- Innermost of three concentric shafts in a robot's forearm; it drives the tool's turning axis.
- Lengths from the rear face of its rear bearing:
  - 0 to 17.5: ball bearing, 17 bore
  - 17.5 to 37.5: driving gear, 17 bore, 5 mm key
  - 37.5 to 41.5: needle thrust bearing, 20 bore
  - 41.6 to 53.6: needle bush for a 20 mm shaft, closed by 0.02 by a gear's tight fit on the tube round it; then a seal to 57.6
  - to 947.5: a separately turning tube, 25 bore
  - 956.5 to 974.5: internal spline, module 1, 15 teeth; its socket ends at 980.5
- Goes into the tube from the front, rear end first.
- 29 N m peak, 2,350 rpm, no bearing in between. The housing outgrows the shaft by 0.3 mm when warm.
- 400 a year.

Whirling settles the thickness. Taken as pinned at the rear bearing and the spline, 956 mm apart, a steel bar of 22.5 mm whirls at (π / 0.956)² × 5,170 × 0.0225 / 4 = 314 rad/s, or 3,000 rpm. That is 28 % above its speed, and leaves 1.25 mm all round in the tube.

Behind the body comes the needles' track, ground to 19.98 mm for the closed bush, with a 20° cone that leads it through the seal. The gear and the bearing share a 17 mm seat, thin enough for its keyseat to pass the seal untouched.

In front, 17 mm of spline engages its socket; when the housing grows, it draws out by only 0.3 mm. The 12.4 mm neck where the hob runs out is the weakest place: 16 × 29,000 / (π × 12.4³) = 77 MPa.

Needles need a hard track, so I turn the shaft from 100Cr6, harden it from the track to the spline, and grind it.

CAD program (build123d, mm):

```python
"""Twist shaft, along z with its front end up; its rear end, level with the rear face of its rear bearing, stands at z = 129.5."""

import math
from collections import namedtuple
from build123d import *

X, Y, Z = Vector(1, 0, 0), Vector(0, 1, 0), Vector(0, 0, 1)
FOREARM = 1250
LEAD_IN = 0.5
PLAY = 0.04
SEAL_LEAD, LEAD_SLOPE = 2, 2.75  # a seal's lip rides up a cone so deep, and so many times as long: 20 degrees (DIN 3760)
KEYS = {17: (5, 5, 2), 22: (6, 6, 2.5), 35: (10, 6, 3), 50: (10, 6, 2.5)}  # shaft: width, height, proud (hubs to DIN 6885-1; low keys in tubes)
KEY_LENGTH = 14
BEARINGS = {"6003": (17, 35, 10), "6304": (20, 52, 15), "6205": (25, 52, 15), "6207": (35, 72, 17), "6010": (50, 80, 16), "6910": (50, 72, 12),
            "6913": (65, 90, 13), "3203": (17, 40, 17.5), "22208": (40, 80, 23), "5005": (25, 47, 30)}  # bore, outside, width (ISO 15)


def slip(d):
    """The radius of a spigot that slips into a bore of d."""
    return (d - PLAY) / 2


def journal(d):
    """The radius of a ground seat or pin in a bore of d (ISO 286 m5)."""
    return (d + (0.012 if d <= 25 else 0.02)) / 2


def raceway(d):
    """The radius of a ground track on which needles run (ISO 286 h5)."""
    return (d - 0.004) / 2


def on(at, way):
    """The plane through a point that faces a given way."""
    return Plane(Vector(at), x_dir=Y if abs(way.X) > 0.9 else X, z_dir=way)


WRIST_FACE = 15
MOTOR_PITCH = 165
IDLER_Y = MOTOR_PITCH / 2
Train = namedtuple("Train", "motor_x motor_y idler_y plane shaft")  # plane: the rear face of its gears
BEND = Train(-110, -MOTOR_PITCH, -IDLER_Y, -172, 35)
SPIN = Train(-70, 0, IDLER_Y, -152, 17)
WHEEL_HUB = 5


def outline(corners):
    """A face through corners (u, v), or (u, v, radius) where they are rounded."""
    points, runs = [Vector(c[0], c[1]) for c in corners], []
    for k, (corner, p) in enumerate(zip(corners, points)):
        if len(corner) < 3 or not corner[2]:
            runs.append([p])
            continue
        back, ahead = (points[k - 1] - p).normalized(), (points[(k + 1) % len(points)] - p).normalized()
        half = math.acos(back.dot(ahead)) / 2
        leg, rise = corner[2] / math.tan(half), corner[2] / math.sin(half) - corner[2]
        runs.append([p + back * leg, p + (back + ahead).normalized() * rise, p + ahead * leg])
    edges = []
    for run, following in zip(runs, runs[1:] + runs[:1]):
        if len(run) == 3:
            edges.append(Edge.make_three_point_arc(*run))
        if (following[0] - run[-1]).length > 1e-6:
            edges.append(Edge.make_line(run[-1], following[0]))
    return Face(Wire(edges))


def oblong(u0, u1, v0, v1, radius=0):
    return [(u0, v0, radius), (u1, v0, radius), (u1, v1, radius), (u0, v1, radius)]


def across(axis, at):
    """The sketch plane across an axis: (y, z) on X, (x, z) on Y, (x, y) on Z."""
    return on(axis * at, -Y if axis == Y else axis)


def pad(corners, axis, start, end, mode=Mode.ADD):
    extrude(across(axis, start) * outline(corners), end - start, dir=axis, mode=mode)


def turned(profile, axis=Z, centre=(0, 0, 0), mode=Mode.ADD):
    """Revolves corners (radius, height) about an axis through a centre; heights are the frame's own."""
    foot = Vector(centre) - axis * Vector(centre).dot(axis)
    radial = on(foot, axis).x_dir
    revolve(Plane(foot, x_dir=radial, z_dir=radial.cross(axis)) * outline(profile), Axis(foot, axis), mode=mode)


def lead_in(radius, end, way, depth=SEAL_LEAD):
    """The two corners, by rising z, of the cone at a seat's end; way is 1 at the upper end and -1 at the lower."""
    return [(radius, end - way * LEAD_SLOPE * depth), (radius - depth, end)][::way]


def flank(module, teeth, backlash):
    """One involute flank from root to tip, as (radius, radians from the tooth's middle); 20 degrees pressure angle."""
    pitch, angle = module * teeth / 2, math.radians(20)
    base, root, tip = pitch * math.cos(angle), pitch - 1.25 * module, pitch + module

    def half(radius):
        roll = math.acos(min(base / radius, 1))
        return (math.pi * module / 2 - backlash) / (2 * pitch) + math.tan(angle) - angle - math.tan(roll) + roll

    start = max(root, base)
    return [(r, half(r)) for r in ([root] if root < base else []) + [start, (start + tip) / 2, tip]]


def toothed(side, teeth, height):
    """The face of a gear with that flank; a tooth lies on +x."""
    edges, step = [], 2 * math.pi / teeth

    def point(radius, angle):
        return Vector(radius * math.cos(angle), radius * math.sin(angle), height)

    for k in range(teeth):
        up, down = ([point(r, k * step + s * a) for r, a in side] for s in (-1, 1))
        for run in (up, down):
            edges.append(Edge.make_three_point_arc(*run[-3:]))
            if len(run) > 3:
                edges.append(Edge.make_line(*run[:2]))
        edges.append(Edge.make_three_point_arc(up[-1], point(side[-1][0], k * step), down[-1]))
        edges.append(Edge.make_three_point_arc(down[0], point(side[0][0], (k + 0.5) * step), point(side[0][0], (k + 1) * step - side[0][1])))
    return Face(Wire(edges))


BACKLASH = 0.05


def key_floor(shaft):
    return shaft / 2 + KEYS[shaft][2] - KEYS[shaft][1]


def keyseat(shaft, at, mode=Mode.SUBTRACT):
    """The room of a parallel key, on +x of a shaft along z."""
    width, height, _ = KEYS[shaft]
    pad(oblong(-width / 2, width / 2, at - KEY_LENGTH / 2, at + KEY_LENGTH / 2, width / 2), X, key_floor(shaft), key_floor(shaft) + height, mode)


BEND_WHEEL_AT = -BEND.plane - 0.9
Shaft = namedtuple("Shaft", "d profile keys spline", defaults=(None,))
Spline = namedtuple("Spline", "teeth start end female")  # involute, module 1
REAR_BUSH = (20, 26, 12)
REAR_SEAL = (20, 26, 4)
SPLINE_NECK = 12
BEND_SOCKET, TWIST_SOCKET = Spline(33, 172, 198, True), Spline(15, 146, 164, True)
BEND_SPLINE, TWIST_SPLINE = (Spline(s.teeth, FOREARM - s.end - 1, FOREARM - s.start - 1, False) for s in (BEND_SOCKET, TWIST_SOCKET))


def long_shaft(d, bore, start, seat, key, body, spline, lead, steps=()):
    """Has a tight seat for its wheel behind and a spline in front; from the spline's neck a cone, "lead" deep, rises to the body."""
    root, tip, neck = spline.teeth / 2 - 1.3, slip(spline.teeth + 2), spline.start - SPLINE_NECK
    profile = [(bore / 2, start), *lead_in(journal(d), start, -1, LEAD_IN), (journal(d), start + seat), *(steps or [(body / 2, start + seat)]), *lead_in(body / 2, neck, 1, lead),
               (root, neck), (root, spline.start), (tip, spline.start), (tip, spline.end - 1.5), (tip - 1.5, spline.end), (bore / 2, spline.end)]
    return Shaft(d, profile, (start + key,), spline)


NEEDLE_SEAT = BEND_WHEEL_AT + REAR_BUSH[2] + REAR_SEAL[2]
TWIST_BODY, TWIST_START, TWIST_TRACK = 22.5, -SPIN.plane - WHEEL_HUB - BEARINGS["3203"][2], (WRIST_FACE - SPIN.plane, NEEDLE_SEAT + 3)
CUP_CLOSURE = 0.02  # a gear's tight fit on the surrounding tube closes the needle bush inside it, so the track is ground that much smaller
TWIST_TRACK_R = raceway(REAR_BUSH[0] - CUP_CLOSURE)
TWIST_SHAFT = long_shaft(SPIN.shaft, 0, TWIST_START, TWIST_TRACK[0] - TWIST_START, 28.5, TWIST_BODY, TWIST_SPLINE, 1, [
    *lead_in(TWIST_TRACK_R, TWIST_TRACK[0], -1, 0.8), (TWIST_TRACK_R, TWIST_TRACK[1]), (TWIST_BODY / 2, TWIST_TRACK[1] + 1)])


def spline_face(spline):
    return toothed(flank(1, spline.teeth, 0 if spline.female else BACKLASH), spline.teeth, spline.start)


shaft = TWIST_SHAFT

spline = shaft.spline
with BuildPart() as part:
    turned(shaft.profile)
    for at in shaft.keys:
        keyseat(shaft.d, at)
    if spline:
        teeth = spline_face(spline)
        waste = teeth if spline.female else Face(Wire.make_circle(shaft.d, Plane.XY.offset(spline.start))) - teeth
        extrude(waste.faces(), spline.end - spline.start, dir=Z, mode=Mode.SUBTRACT)

result = part.part
```
